Rear housing of a servo motor, IP65, 20,000 a year. z runs rearward from the frame joint, y up.
- Frame: 74 mm bore, free for 5.3 mm; 2.5 mm dowel, 6 mm proud, 80 mm circle, 22°; four M4 screws, 83 mm circle, 59° and every 90°, heads at z=45.2.
- Brake: 64.8 mm round, z=0.5 to 39.7; three M3 screws, 58 mm circle, 0°, 120°, 250°; 3.8 N m.
- Bearing 15x32x9 from z=40.2, sliding, 170 N; a wave spring behind, 2 mm high in place, pushes with 60 N; it stands on a 1 mm backing ring, held by a 1.2 mm retaining ring.
- Encoder base: seat z=55.7, 31.9 mm pilot, two M3, 46 mm circle, 90° and 270°.
- Cover: 71 mm bore from z=52.35; four M3, 62.6 mm circle, 45°, seats z=56.7, with a 3.5x1 mm O-ring round each screw.
- Brake socket, 20x16.4 mm: seat y=39.2, centre x=5, z=9.1; 6.9 mm stem; M2 at x=-1.4, z=2.5 and x=11.4, z=15.7.
- Keep 10 mm tool paths free, 90 mm circle, 45°.

Brake, bearing and encoder must share one axis inside a deep, ribbed shell. Die casting in A380 gives the shell and its bosses; turning gives the seats.

The room is cast 68.4 mm wide at its mouth, clear of the brake. Only four pads, 3 mm high, are turned to 65 mm to centre it, which saves boring the whole depth. The brake's screws pass through a 4 mm floor.

The 32 mm bearing bore runs on to the encoder's seat, so it also centres the encoder's pilot. It has two grooves of 33.7 mm. One takes a light O-ring that steadies the sliding bearing; the other takes a retaining ring that backs up the wave spring.

Spigots at both ends carry O-rings of 1.5 mm cord. The front one fits the frame with 0.04 mm of play, since it sets the bearing's alignment; the cover's has 0.3 mm. The corners are recessed for the tools, and cores thin the lobes beside them.

The model, in FreeCAD:

```python
"""Brake housing. z = 0 is its joint with the frame.

Sizes that end in _Z, and the second value of BRAKE_AT, are distances behind the motor's flange face, which lies 87.3 mm ahead of that joint.
"""

import FreeCAD as App
import Part
from FreeCAD import Vector
from math import cos, radians, sin, tan

FLANGE = 80
MOUNT_PCD = 90
HOUSING_Z = 87.3
COVER_Z = 139.5
HOUSING_L = COVER_Z - HOUSING_Z
BODY, EDGE_R, RECESS_R = 79.4, 0.5, 6.5
RECESS_AT = MOUNT_PCD / 2 * cos(radians(45)) - RECESS_R
HOUSING_ROOT = 26.6
HOUSING_ROOT_R = 4.5
TIE_PCD = 83
TIE_ANGLE = 59
TIE_SEAT_D = 8.6
TIE_SEAT_H = 7
DOWEL_PCD = 80
DOWEL_ANGLE = 22
DOWEL_HOLE = 2.7
DOWEL_DEPTH = 7
LEAD_IN = 0.5
STOCK = 0.5
CAST_R = 0.8
PITCH = {2: 0.4, 3: 0.5, 4: 0.7}
CLEARANCE = {2: 2.4, 3: 3.4, 4: 4.5}
DRILL_POINT = 140
HOUSING_DRAFT = 0.7
CORE_DRAFT = 3
DEEP_DRAFT = 1.4
SPIGOT_H = 4.5
SPIGOT_PLAY = 0.04
GLAND_W = 2
GLAND_H = 1.15
GLAND_AT = 2
STATOR_D = 74
COVER_BORE = 71
COVER_PLAY = 0.3
REAR_BEARING = (15, 32, 9)
REAR_BEARING_Z = 127.5
CLIP_PLAY = 0.1
RIB_T = 2
WAVE_GAP = 2
BACKING_RING = (31.9, 22, 1)
REAR_CLIP_D = 33.7
REAR_CLIP_T = 1.2
REAR_BOSS_Z = 143
REAR_CLIP_Z = REAR_BEARING_Z + REAR_BEARING[2] + WAVE_GAP + BACKING_RING[2]
CREEP_RING_Z = REAR_BEARING_Z + REAR_BEARING[2] / 2
BRAKE_D = 65
FLOOR_Z = 127
FLOOR_T = 4
BRAKE_SEAT_H = 3
BRAKE_PCD = 58
BRAKE_ANGLES = (0, 120, 250)
HOUSING_ROOM_D, ROOM_DRAFT, REAR_ROOM_D, REAR_BOSS_D, SCREW_BOSS_D, COVER_BOSS_D, REAR_RIB_H, SEAT_PAD_W = 68.4, 1.2, 66, 38.4, 6, 7.2, 6, 12
LOBE_PCD = 81.8
LOBE_ANGLE = 31
PIN_DRAFT = 2.2
LOBE_CORES = ((6, 26), (5.6, 23))
TIE_CORES = ((5.4, 24), (4.4, 18))
BASE_D = 52
BASE_PCD = 46
BASE_ANGLE = 90
BASE_TAP_DEPTH = 7
BASE_DRILL_DEPTH = 8.5
COVER_PCD = 62.6
COVER_ANGLE = 45
SCREW_GLAND_D = 5.6
SCREW_GLAND_H = 0.8
BRAKE_AT = (5, 96.4)
BRAKE_BASE = (20, 16.4, 4.2)
BRAKE_SEAT_Y = 39.2
BRAKE_SCREWS = ((-6.4, 6.6), (6.4, -6.6))
BRAKE_STEM_D = 7
STEM_HOLE_DEPTH, SOCKET_TAP_DEPTH, SOCKET_DRILL_DEPTH = 7.5, 3.6, 4.2


def lean(length, angle):
    """What a face with that draft gains or loses over a length."""
    return length * tan(radians(angle))


def polar(radius, angle):
    return radius * cos(radians(angle)), radius * sin(radians(angle))


def circle_of(pcd, count, first=0):
    return [polar(pcd / 2, first + 360 * k / count) for k in range(count)]


def around(shape, radius, count, first):
    """Copies of a shape, moved out along x and turned about Z."""
    moved = shape.translated(Vector(radius, 0, 0))
    return [moved.rotated(Vector(0, 0, 0), Vector(0, 0, 1), first + 360 * k / count) for k in range(count)]


def topside(y, x=0, z=0):
    """A placement that faces the sockets' side; its y points to the shaft end."""
    return App.Placement(Vector(x, y, z), App.Rotation(Vector(1, 0, 0), -90))


def turned(outline):
    """Solid of an outline of diameters and heights, turned about Z."""
    points = [Vector(d / 2, 0, z) for d, z in outline]
    face = Part.Face(Part.makePolygon(points + points[:1]))
    return face.revolve(Vector(0, 0, 0), Vector(0, 0, 1), 360)


def discs(d, spots, z, height):
    return [Part.makeCylinder(d / 2, height, Vector(x, y, z)) for x, y in spots]


def rounded(corners, z=0):
    """Closed wire with a radius at each corner; corners are (x, y, radius)."""
    count, arcs, edges = len(corners), [], []
    points = [Vector(x, y, z) for x, y, r in corners]
    for k in range(count):
        point, r = points[k], corners[k][2]
        back = (points[k - 1] - point).normalize()
        ahead = (points[(k + 1) % count] - point).normalize()
        half = back.getAngle(ahead) / 2
        inward = (back + ahead).normalize()
        arcs.append((point + back * (r / tan(half)), point + inward * (r / sin(half) - r), point + ahead * (r / tan(half))))
    for k in range(count):
        edges.append(Part.Arc(*arcs[k]).toShape())
        edges.append(Part.LineSegment(arcs[k][2], arcs[(k + 1) % count][0]).toShape())
    return Part.Wire(edges)


def pad(size, radius, z=0):
    x, y = size[0] / 2, size[1] / 2
    return rounded([(-x, -y, radius), (x, -y, radius), (x, y, radius), (-x, y, radius)], z)


def rectangle(length, width, z):
    x, y = length / 2, width / 2
    return Part.makePolygon([Vector(-x, -y, z), Vector(x, -y, z), Vector(x, y, z), Vector(-x, y, z), Vector(-x, -y, z)])


def slot(length, d, z):
    """Slot along x; length is between the centres of its ends."""
    x, r = length / 2, d / 2
    return Part.Wire([
        Part.LineSegment(Vector(-x, -r, z), Vector(x, -r, z)).toShape(),
        Part.Arc(Vector(x, -r, z), Vector(x + r, 0, z), Vector(x, r, z)).toShape(),
        Part.LineSegment(Vector(x, r, z), Vector(-x, r, z)).toShape(),
        Part.Arc(Vector(-x, r, z), Vector(-x - r, 0, z), Vector(-x, -r, z)).toShape(),
    ])


def drafted_block(length, width, z, height, draft):
    """Block that widens from z on; a negative height goes down."""
    grown = 2 * lean(abs(height), draft)
    return Part.makeLoft([rectangle(length, width, z), rectangle(length + grown, width + grown, z + height)], True, True)


def drafted_slot(length, d, z, height, draft):
    """Slot-shaped boss that widens from z on; a negative height goes down."""
    grown = 2 * lean(abs(height), draft)
    return Part.makeLoft([slot(length, d, z), slot(length, d + grown, z + height)], True, True)


def tapped_hole(size, tap_depth, drill_depth):
    """A blind metric thread with its tap hole and drill point, from z = 0 down."""
    core = size - PITCH[size]
    point = lean(core / 2, 90 - DRILL_POINT / 2)
    return turned([(0, 0), (size, 0), (size, -tap_depth), (core, -tap_depth), (core, -drill_depth), (0, -drill_depth - point)])


def body_outline(z, root=RECESS_AT, root_r=RECESS_R, less=0):
    """The body's square, with its corners recessed for the mounting screws; less is what the draft has taken."""
    side, wall, root = BODY / 2 - less, RECESS_AT - less, root - less
    quarter = [(side, -wall, EDGE_R), (side, wall, EDGE_R), (root, root, root_r + less)]
    corners = []
    for k in range(4):
        corners += quarter
        quarter = [(-y, x, r) for x, y, r in quarter]
    return rounded(corners, z)


def spigot_outline(d, bore, root, way):
    """A spigot from its tip to its root, with lead-in, and the O-ring groove in it; way is +1 if it points to the rear."""
    tip, floor = root + way * SPIGOT_H, bore - 2 * GLAND_H
    near, far = root + way * (GLAND_AT - GLAND_W / 2), root + way * (GLAND_AT + GLAND_W / 2)
    return [(d - 2 * LEAD_IN, tip), (d, tip - way * LEAD_IN), (d, root)], [(d + 1, near), (floor, near), (floor, far), (d + 1, far)]


TIE_HOLES, SPARE_LOBES = circle_of(TIE_PCD, 4, TIE_ANGLE), circle_of(LOBE_PCD, 4, LOBE_ANGLE)
BRAKE_HOLES = [polar(BRAKE_PCD / 2, angle) for angle in BRAKE_ANGLES]
BASE_HOLES = circle_of(BASE_PCD, 2, BASE_ANGLE)
COVER_HOLES = circle_of(COVER_PCD, 4, COVER_ANGLE)
DOWEL_AT = polar(DOWEL_PCD / 2, DOWEL_ANGLE)
FLOOR, BOSS_TOP = FLOOR_Z - HOUSING_Z, REAR_BOSS_Z - HOUSING_Z
REAR_SPIGOT, REAR_GLAND = spigot_outline(STATOR_D - SPIGOT_PLAY, STATOR_D, 0, -1)
COVER_SPIGOT, COVER_GLAND = spigot_outline(COVER_BORE - COVER_PLAY, COVER_BORE, HOUSING_L, 1)
BRAKE_SEAT = [(BRAKE_D + 2 * LEAD_IN, FLOOR - BRAKE_SEAT_H), (BRAKE_D, FLOOR - BRAKE_SEAT_H + LEAD_IN), (BRAKE_D, FLOOR),
              (REAR_BEARING[1], FLOOR), (REAR_BEARING[1], BOSS_TOP - LEAD_IN)]
BASE_SEAT = [(BASE_D + 2, BOSS_TOP + STOCK), (BASE_D + 2, BOSS_TOP), (REAR_BEARING[1] + 2 * LEAD_IN, BOSS_TOP), (REAR_BEARING[1], BOSS_TOP - LEAD_IN)]
REAR_GROOVE_W = REAR_CLIP_T + CLIP_PLAY
REAR_GROOVES = [z - HOUSING_Z for z in (CREEP_RING_Z - REAR_GROOVE_W / 2, REAR_CLIP_Z - CLIP_PLAY)]
SOCKET_SEAT, SOCKET_SEAT_R, BOSS_REACH = (BRAKE_BASE[0] + 2, BRAKE_BASE[1] + 2), 3, 4


def brake_housing_casting():
    """The die casting, parted at its joint with the frame, with stock on its faces, spigots and bores."""
    back, tip, boss = FLOOR + FLOOR_T, HOUSING_L + SPIGOT_H, BOSS_TOP + STOCK
    front, rear, bore = STATOR_D + STOCK, COVER_BORE + STOCK, REAR_BEARING[1] - STOCK
    step, middle = FLOOR - BRAKE_SEAT_H, (FLOOR + BOSS_TOP) / 2
    casting = Part.makeLoft([body_outline(-STOCK, HOUSING_ROOT, HOUSING_ROOT_R),
                             body_outline(HOUSING_L, HOUSING_ROOT, HOUSING_ROOT_R, lean(HOUSING_L, HOUSING_DRAFT))], True, True)
    casting = casting.fuse(turned([(0, -SPIGOT_H), (front, -SPIGOT_H), (front + 2 * lean(SPIGOT_H, CORE_DRAFT), -STOCK),
                                   (rear + 2 * lean(SPIGOT_H, CORE_DRAFT), HOUSING_L), (rear, tip), (0, tip)])).removeSplitter()
    # Seats for the tie screws' heads
    length, width, grown = 3 * TIE_SEAT_D - 2 * STOCK, 2 * TIE_SEAT_D, lean(TIE_SEAT_H, DEEP_DRAFT)
    tie_seat = Part.makeLoft([pad((length, width), TIE_SEAT_D / 2, HOUSING_L - TIE_SEAT_H),
                              pad((length + 2 * grown, width + 2 * grown), TIE_SEAT_D / 2 + grown, HOUSING_L)], True, True)
    casting = casting.cut(around(tie_seat, TIE_PCD / 2 + TIE_SEAT_D, 4, TIE_ANGLE))
    # The brake's room, and the bearing bore cored from both sides
    waist = bore - 2 * lean(boss - middle, CORE_DRAFT)
    depth = SPIGOT_H + FLOOR - STOCK
    room = Part.makeCone(HOUSING_ROOM_D / 2, HOUSING_ROOM_D / 2 - lean(depth, ROOM_DRAFT), depth, Vector(0, 0, -SPIGOT_H))
    room = room.makeFillet(CAST_R, [e for e in room.Edges if e.BoundBox.ZMin > step])
    casting = casting.cut(room)
    casting = casting.cut(turned([(0, FLOOR - STOCK), (bore, FLOOR - STOCK), (waist, middle), (bore, boss), (0, boss)]))
    # Four pads that centre the brake
    seat_pad = drafted_block(4, SEAT_PAD_W, step, BRAKE_SEAT_H, CORE_DRAFT)
    casting = casting.fuse(around(seat_pad, BRAKE_D / 2 + 1, 4, 45)).removeSplitter()
    # The encoder's room, with ribs and screw bosses
    room = turned([(REAR_BOSS_D + 2 * lean(boss - back, CORE_DRAFT), back), (REAR_ROOM_D - 2 * lean(tip - back, DEEP_DRAFT), back),
                   (REAR_ROOM_D, tip), (0, tip), (0, boss), (REAR_BOSS_D, boss)])
    rib = drafted_block((REAR_ROOM_D - REAR_BOSS_D) / 2 + RIB_T, RIB_T, back + REAR_RIB_H, -REAR_RIB_H, CORE_DRAFT)
    room = room.cut(around(rib, (REAR_BOSS_D + REAR_ROOM_D) / 4, 4, COVER_ANGLE))
    screw_boss = drafted_slot(SCREW_BOSS_D, SCREW_BOSS_D, boss, back - boss, CORE_DRAFT)
    room = room.cut(around(screw_boss, (BASE_PCD - SCREW_BOSS_D) / 2, 2, BASE_ANGLE))
    cover_boss = drafted_slot(BOSS_REACH, COVER_BOSS_D, tip, back - tip, CORE_DRAFT)
    room = room.cut(around(cover_boss, (COVER_PCD + BOSS_REACH) / 2, 4, COVER_ANGLE)).removeSplitter()
    room = room.makeFillet(CAST_R, [e for e in room.Edges if back - 1 < e.CenterOfMass.z < back + REAR_RIB_H - 1])
    casting = casting.cut(room)
    # Cores that lighten the lobes and lead the tie screws' holes
    for (ahead, behind), spots, face in ((LOBE_CORES, SPARE_LOBES, HOUSING_L), (TIE_CORES, TIE_HOLES, HOUSING_L - TIE_SEAT_H)):
        for (d, length), z, way in ((ahead, -STOCK, 1), (behind, face, -1)):
            casting = casting.cut([Part.makeCone(d / 2, d / 2 - lean(length, PIN_DRAFT), length, Vector(x, y, z), Vector(0, 0, way))
                                   for x, y in spots])
    return casting.removeSplitter()


seat = topside(BRAKE_SEAT_Y, BRAKE_AT[0], BRAKE_AT[1] - HOUSING_Z)
housing = brake_housing_casting()
past, tip = 2 * FLANGE, HOUSING_L + SPIGOT_H
housing = housing.cut(turned([*REAR_SPIGOT, (past, 0), (past, -SPIGOT_H)]))
housing = housing.cut(turned([*COVER_SPIGOT, (past, HOUSING_L), (past, tip)]))
for gland in (REAR_GLAND, COVER_GLAND):
    housing = housing.cut(turned(gland))
housing = housing.cut(turned([(0, FLOOR - BRAKE_SEAT_H), *BRAKE_SEAT[:-1], *BASE_SEAT[::-1], (0, BOSS_TOP + STOCK)]))
for z in REAR_GROOVES:
    housing = housing.cut(discs(REAR_CLIP_D, [(0, 0)], z, REAR_GROOVE_W))
housing = housing.cut(discs(DOWEL_HOLE, [DOWEL_AT], 0, DOWEL_DEPTH))
housing = housing.cut(discs(CLEARANCE[4], TIE_HOLES, 0, HOUSING_L))
housing = housing.cut(discs(CLEARANCE[3], BRAKE_HOLES, FLOOR, FLOOR_T))
thread = tapped_hole(3, BASE_TAP_DEPTH, BASE_DRILL_DEPTH)
housing = housing.cut([thread.translated(Vector(x, y, BOSS_TOP)) for x, y in BASE_HOLES]
                      + [thread.translated(Vector(x, y, tip)) for x, y in COVER_HOLES])
housing = housing.cut(discs(SCREW_GLAND_D, COVER_HOLES, tip - SCREW_GLAND_H, SCREW_GLAND_H))
# Flat seat of the brake socket, with its stem hole and two blind threads
socket = Part.Face(pad(SOCKET_SEAT, SOCKET_SEAT_R)).extrude(Vector(0, 0, 1))
housing = housing.cut(socket.transformed(seat.toMatrix()))
stem = Part.makeCylinder(BRAKE_STEM_D / 2, STEM_HOLE_DEPTH, Vector(0, 0, -STEM_HOLE_DEPTH))
housing = housing.cut(stem.transformed(seat.toMatrix()))
thread = tapped_hole(2, SOCKET_TAP_DEPTH, SOCKET_DRILL_DEPTH)
housing = housing.cut([thread.translated(Vector(x, y, 0)).transformed(seat.toMatrix()) for x, y in BRAKE_SCREWS])

result = housing.removeSplitter()
Part.show(result)
```
